This jaw is pushed by a cam against a breaker's plastic toggle and must bite so that the lockout can't be pulled off upward. Sizes in mm; datum is the breaker's face (z 0) under the cam's pivot (y 0, z 7.5), cam shut.

- Cam: radius 6.6 about y 0.88, z 7.14. It pushes with up to 520 N, which should act along a line falling about 12° from the toggle toward the cam's side; the jaw must not rock.
- Toggle: 12.6 wide, 10.5 high at its near face. Its near face starts at y 15.9, z 0 and leans 12° toward the pivot.
- Nylon cheeks: 14 apart, 19 over all, each with two slots, 6.4 × 2.8, centred at y 9.6, z 3.4 and 14.5. Rebates inside the cheeks, 16.9 apart at the lower slots and 15.7 at the upper, lead to them from the pivot side. The jaw slides 0.95 in the slots, goes in that way and must stay in.
- It also stops the open lever, whose two lands arrive at z 10.7, in slots 3.1 wide at x ±2.6.
- Yearly need: 60,000.

Sharp small points, guides and stops in one piece call for a casting, so I choose hot-chamber zinc, parted through the guide lugs. Points, stubs and hollows then all lie along the pull.

The face leans with the toggle and carries 20 points, 0.9 mm deep. Their flat tips total 20 × 0.3 × 0.1 = 0.6 mm², so 520 N means 870 MPa, and they sink into plastic. The steep side of each looks up, against a pull. They are masked from the paint and not tumbled, to stay sharp.

At the back a cradle fits the cam from 11° to 31° below horizontal: its length keeps the jaw from rocking. At its upper end the cam pushes 11° downward, not along the sloping line. The two lines cross at y 10, amid the lugs, and the slots' lower edges take the difference: 520 × cos 12° × (tan 11° + tan 12°) = 207 N, or about 52 N a lug. So the toggle is pressed along the sloping line. Four lugs, 2.6 mm thick, have 0.2 mm of play in the slots. Their leading ends are ramped, to spring the cheeks apart on the way in. Two 2.7 mm stubs meet the lever's lands. Below them the jaw is cored where the cam doesn't bear.

CAD program (build123d, mm):

```python
"""Cam jaw."""

from math import cos, radians, sin, tan
from build123d import *

WIDTH = 19
HEIGHT = 18.3
PIVOT_Z = 7.5
SLOPE, WALL_Y, WALL_Z = 12, 41.3, 12  # the sloping line, which is the axis of the clamp's screw, and where it leaves the body's end wall, beyond the toggle
GUIDE_Z = (3.4, 14.5)
GUIDE_W = 2.8
CAM_R, THROW, CAM_SHUT = 6.6, 0.95, 22  # a dwell from 101 degrees open, and a lobe that shuts 11 degrees past centre
CORE_X = 2.6
STOP_DROP = 3.2  # the open lever's lands arrive this far above the pivot
CAST_DRAFT = 2
GUIDE_PLAY, LUG_L, LUG_SPAN, LUG_RAMP, RELIEF = 0.2, 4.9, (18.4, 17.2), (0.9, 1.4), 0.3
ROWS, ROW_PITCH, TEETH_TOP, COLUMNS, COLUMN_PITCH = 5, 1.9, 3.4, 4, 3.2  # 20 barbed points a jaw
TOOTH_W, TOOTH_H, TOOTH_DEPTH, TOOTH_TIP, BARB = 1.9, 1.5, 0.9, (0.3, 0.1), 16  # the steep face looks up and digs in under a pull
CAM_JAW_W, CAM_JAW_Z, CAM_JAW_FACE = 13.8, (0.5, 15.9), 27.3  # face: from the end wall
CRADLE = (11, 31)  # degrees under the cam's centre: from the first, the cam's push meets the screw's axis amid the lugs; the second keeps the jaw from rocking
STOP_Y, STOP_W = 4.3, 2.7  # two stubs on which the open lever stops
HOLLOW_Z, HOLLOW, HOLLOW_Y = 5.4, (2.8, 6), 11.2  # the jaw is cored where the cam does not bear
CAM = (THROW * cos(radians(CAM_SHUT)), PIVOT_Z - THROW * sin(radians(CAM_SHUT)))
CAM_BACK = CAM[0] + CAM_R
LUG_Y = CAM_BACK + RELIEF + LUG_L / 2
SCREW_AXIS = Pos(0, WALL_Y, WALL_Z) * Rot(SLOPE, 0, 0)  # its y runs out along the screw


def leaning(inward, z):
    """The point (y, z) at height z on a face that stands square to the screw."""
    return WALL_Y - inward / cos(radians(SLOPE)) - (z - WALL_Z) * tan(radians(SLOPE)), z


def both_sides(*half):
    return [*half, *[(-x, y) for x, y in half[::-1]]]


def teeth():
    """The points of one jaw about the screw's axis, with their tips at y = 0, looking along +y."""
    wide, high = TOOTH_TIP
    tip = TOOTH_H - TOOTH_DEPTH * tan(radians(BARB))
    with BuildPart() as points:
        with Locations(*[((i - (COLUMNS - 1) / 2) * COLUMN_PITCH, 0, TEETH_TOP - k * ROW_PITCH - tip) for i in range(COLUMNS) for k in range(ROWS)]):
            Wedge(TOOTH_W, TOOTH_DEPTH, TOOTH_H, (TOOTH_W - wide) / 2, tip - high, (TOOTH_W + wide) / 2, tip, align=(Align.CENTER, Align.MAX, Align.MIN))
    return points.part


low, high = CAM_JAW_Z
back, root = CAM_BACK + RELIEF, CAM_JAW_FACE + TOOTH_DEPTH
parting = Plane.XZ.offset(-LUG_Y)
with BuildPart() as jaw:
    with BuildSketch(parting), Locations((0, (low + high) / 2)):
        RectangleRounded(CAM_JAW_W, high - low, 0.5)
    extrude(amount=6, both=True, taper=CAST_DRAFT)
    # Cradle for the cam, leaning face for the toggle
    with BuildSketch(Plane.YZ):
        with BuildLine():
            cradle = CenterArc(CAM, CAM_R, -CRADLE[0], CRADLE[0] - CRADLE[1])
            flat = PolarLine(cradle @ 0, back - (cradle @ 0).X, 90 - CRADLE[0], length_mode=LengthMode.HORIZONTAL)
            Polyline(flat @ 1, (back, high), leaning(root, high), leaning(root, 0), ((cradle @ 1).X, 0), cradle @ 1)
        make_face()
    extrude(amount=WIDTH, both=True, mode=Mode.INTERSECT)
    add(SCREW_AXIS * Pos(0, -CAM_JAW_FACE, 0) * teeth())
    # Guide lugs; their ramps spring the cheeks as they run up the rebates
    for z, span in zip(GUIDE_Z, LUG_SPAN):
        with BuildPart():
            with BuildSketch(Plane.YZ), Locations((LUG_Y, z)):
                SlotOverall(LUG_L, GUIDE_W - GUIDE_PLAY)
            extrude(amount=span, both=True)
            with BuildSketch(), Locations((0, LUG_Y)):
                x, y = span / 2, LUG_L / 2
                Polygon(*both_sides((x - 0.1, -y), (x, 0), (x - 0.03, y - LUG_RAMP[1]), (x - LUG_RAMP[0], y), (CAM_JAW_W / 2 - 0.4, y), (CAM_JAW_W / 2 - 0.5, 0)), align=None)
            extrude(amount=HEIGHT, mode=Mode.INTERSECT)
    # Stop stubs, in the lever's core slots, and hollows under them
    stop = PIVOT_Z + STOP_DROP
    with BuildSketch(Plane.XZ.offset(-back)), Locations(*[(x, stop) for x in (-CORE_X, CORE_X)]):
        RectangleRounded(STOP_W, high - 0.5 - stop, 0.4, align=(Align.CENTER, Align.MIN))
    extrude(amount=back - STOP_Y, taper=CAST_DRAFT)
    with BuildPart(mode=Mode.SUBTRACT) as hollows:
        with BuildSketch(Plane.XZ.offset(-HOLLOW_Y)), Locations(*[(x, HOLLOW_Z) for x in (-CORE_X, CORE_X)]):
            RectangleRounded(*HOLLOW, 0.8)
        extrude(amount=HOLLOW_Y, taper=-CAST_DRAFT)
        fillet(hollows.edges().group_by(Axis.Y)[-1], 0.5)

result = jaw.part
```
